Four of these parts guide the platen that presses stoppers into vials inside a freeze dryer, each standing in a long return spring. They are placed 343 mm apart across and 296 mm front to back; measured up from the chamber's floor, each starts in an 8.2 mm hole in the frame's 3 mm foot and ends at 356.5 mm under a 6 mm head plate, through which an M4 x 16 countersunk screw comes down. The spring is 420 mm long when free, with a 9.4 mm bore, and the platen is 8 mm thick with 9.6 mm holes and may tilt by 4° before a switch stops it. If it is driven onto its lower stop with the shelf empty, the bladder's 7.1 kN may pull on the four parts. Water vapour is present, and 1,200 are needed a year.

Each rod is guide, spring core and tie bar at once. Bright stainless 304 rod is already smooth and round enough to slide on, so it is only sawn to 356.5 mm and tapped. It can be welded into the frame's foot and stands the vapour bare.

The diameter is 8 mm. That fits the foot's hole and leaves 0.7 mm all round inside the spring, which is so slender that it would buckle without a core. It also leaves 0.8 mm round the rod in the platen. At 4° of sideways tilt the platen needs 0.42 mm of that for its shortened span and 0.28 mm for its thickness, so it doesn't jam before the switch acts. Tilted corner to corner it needs 0.55 + 0.28 = 0.83 mm, so there the rods must bend by 0.03 mm. A 9 mm rod would jam.

The M4 thread is 12 mm deep, as the screw enters by 10 mm. This is the weakest section: 7,100 / 4 over π / 4 x (8² - 4²) gives 47 MPa, well within what 304 bears.

The model, in build123d:

```python
"""Guide rod."""

from build123d import *

AXIS = 487
ROOM_H = 364
FLOOR = AXIS - ROOM_H / 2
CAGE_TOP = 661.5
ROD_D = 8
ROD_TAP = 12
UP = (0, 0, 1)
DOWN = (0, 0, -1)
STANDING, CUT = (Align.CENTER, Align.CENTER, Align.MIN), Mode.SUBTRACT


def seat(point, axis=UP):
    return Plane(point, z_dir=axis).location


def rounds(points, axis, d, length, mode=Mode.ADD):
    with Locations(*[seat(point, axis) for point in points]):
        Cylinder(d / 2, length, align=STANDING, mode=mode)


def holes(points, axis, d, depth):
    rounds(points, axis, d, depth, CUT)


with BuildPart() as rod:
    rounds([(0, 0, 0)], UP, ROD_D, CAGE_TOP - FLOOR)
    holes([(0, 0, CAGE_TOP - FLOOR)], DOWN, 4, ROD_TAP)  # tapped M4
    holes([(0, 0, CAGE_TOP - FLOOR)], DOWN, 3.3, ROD_TAP + 1.4)

result = rod.part
```
